If a limit switch fails, the steel carriage of a small positioning slide runs on toward its aluminium end block. Two of these parts, side by side, must stop it first.

- Seat: a reamed 2 mm hole, 3 mm deep, in the block's face, its mouth chamfered to 2.6 mm.
- The carriage face is 15 mm from the block at mid travel. Normal travel and switch scatter take up to 13.5 mm, and nothing may touch before that.
- Load: up to 50 N on the pair, from motor and payload together, at 15 mm/s.
- The part must stay in its hole without adhesive.
- Needed: 1,800 a year. Dry, clean room.

Acetal is softer than either metal face and springs back after a knock. The part is round and tiny, so it is turned from rod in one setting.

The head may be at most 15 − 13.5 = 1.5 mm high. I make it 0.5 mm, which leaves a free millimetre after the switch and still keeps the metals apart. At 3.2 mm diameter it bears on 2.7 mm² around the hole's 2.6 mm mouth; 25 N there gives about 9 MPa, little for acetal.

The pin is 2.08 mm in diameter and 2.5 mm long, so it doesn't reach the bottom of the hole. Pressed over its full length it would be stiff to insert, so two grooves down to 1.8 mm leave only two narrow rings that grip. A 0.3 mm chamfer starts it in the hole.

CAD program (build123d, mm):

```python
"""Buffer."""

from build123d import *

LEAD_IN = 0.3
BUFFER_D = 3.2
BUFFER_T = 0.5
BUFFER_PIN = 2
BUFFER_L = 2.5
BUFFER = (BUFFER_D, BUFFER_T, BUFFER_PIN + 0.08, BUFFER_L, 0.15)  # head, its height, pressed pin, its length, chamfer
BUFFER_CORE, BUFFER_GROOVES = 1.8, [(-0.7, 0), (-1.8, -1.1)]  # leave two rings that grip
CUT = Mode.SUBTRACT


def outline(points, mode=Mode.ADD):
    if sum(a[0] * b[1] - b[0] * a[1] for a, b in zip(points, points[1:] + points[:1])) < 0:
        points = points[::-1]
    return Polygon(*points, align=None, mode=mode)


def turned(points, mode=Mode.ADD):
    """Revolves an outline of (radius, z) about z."""
    with BuildSketch(Plane.XZ) as sketch:
        outline(points)
    revolve(sketch.sketch, Axis.Z, mode=mode)


def ring(bore, d, z0, z1, mode=Mode.ADD):
    turned([(bore / 2, z0), (d / 2, z0), (d / 2, z1), (bore / 2, z1)], mode)


def headed_pin(head, thick, pin, length, edge):
    with BuildPart() as part:
        turned([(0, thick), (head / 2 - edge, thick), (head / 2, thick - edge), (head / 2, 0), (pin / 2, 0), (pin / 2, LEAD_IN - length), (pin / 2 - LEAD_IN, -length), (0, -length)])
    return part.part


with BuildPart() as buffer:
    add(headed_pin(*BUFFER))
    for ends in BUFFER_GROOVES:
        ring(BUFFER_CORE, BUFFER_D, *ends, CUT)

result = buffer.part
```
